- What it does: backs the thin steel skin of a balance pan, and sets the pan on its four buffers.
- Datum: middle of the skin's underside.
- Skin: 1 mm stainless steel, flat over 176 × 176 mm inside, 2.8 N. The two are bonded and lift off together with under 10 N.
- Buffers: at x ±68, y ±68 mm. Each has a flat head 12.5 mm across, and on it a cone 2.4 mm high that narrows from 8.5 to 2.5 mm. The user sets the pan down by feel, so it should find the cones from 3 mm aside.
- Below: fixed lips round the buffers, 6 mm under the skin. Overload sinks the pan by 1.5 mm.
- Loads: 61 N in use; 300 N leaned on the middle must leave no dent.
- Static charge has to drain from skin to buffers.
- Washed with water and 70% ethanol.
- 4,000 a year.

Four buffers 136 mm apart hold a skin that is too thin to span them. With 300 N in the middle, 1 mm of steel would see 300 × 136 / 4 / (182 × 1² / 6) = 336 MPa, well past yield.

A flat laser-cut plate of 2.5 mm stainless 304 cures that. It conducts, and it stands washing like the skin.

Four triangular windows leave a diagonal cross about 37 mm wide, which leads from the middle straight to the buffers. Each diagonal takes 150 N over 192 mm, or 7,200 N mm. Bonded to the skin it is 3.5 mm thick, and sees at most about 95 MPa. The windows save 170 g, so the whole pan weighs 7.1 N instead of 8.8 N.

The 9 mm holes catch the cones' 2.5 mm tips from 3 mm aside, and the plate then rests on the heads around them. Its thickness just covers the 2.4 mm cones, so they never push on the skin.

The model, in CadQuery:

```python
"""Pan stiffener. It fills the pan's flat, to which it is bonded with conductive epoxy; its four holes find the buffers' cones from 3 mm aside.

The origin is the middle of the plate's underside, 2.5 mm below the brief's datum; z points up to the skin.
"""

import cadquery as cq

BUFFER = 68
BUFFERS = [(x, y) for x in (-BUFFER, BUFFER) for y in (-BUFFER, BUFFER)]
STIFFENER_W, STIFFENER_T, SOCKET_D = 176, 2.5, 9

window = (
    cq.Workplane("XY")
    .polyline([(26, 0), (74, -46), (74, 46)])
    .close()
    .extrude(STIFFENER_T)
    .edges("|Z")
    .fillet(5)
)

stiffener = (
    cq.Workplane("XY")
    .box(STIFFENER_W, STIFFENER_W, STIFFENER_T, centered=(True, True, False))
    .edges("|Z")
    .fillet(4)
    .faces(">Z")
    .workplane(origin=(0, 0, STIFFENER_T))
    .pushPoints(BUFFERS)
    .hole(SOCKET_D)
)
for angle in (0, 90, 180, 270):
    stiffener = stiffener.cut(window.rotate((0, 0, 0), (0, 0, 1), angle))

result = stiffener
```
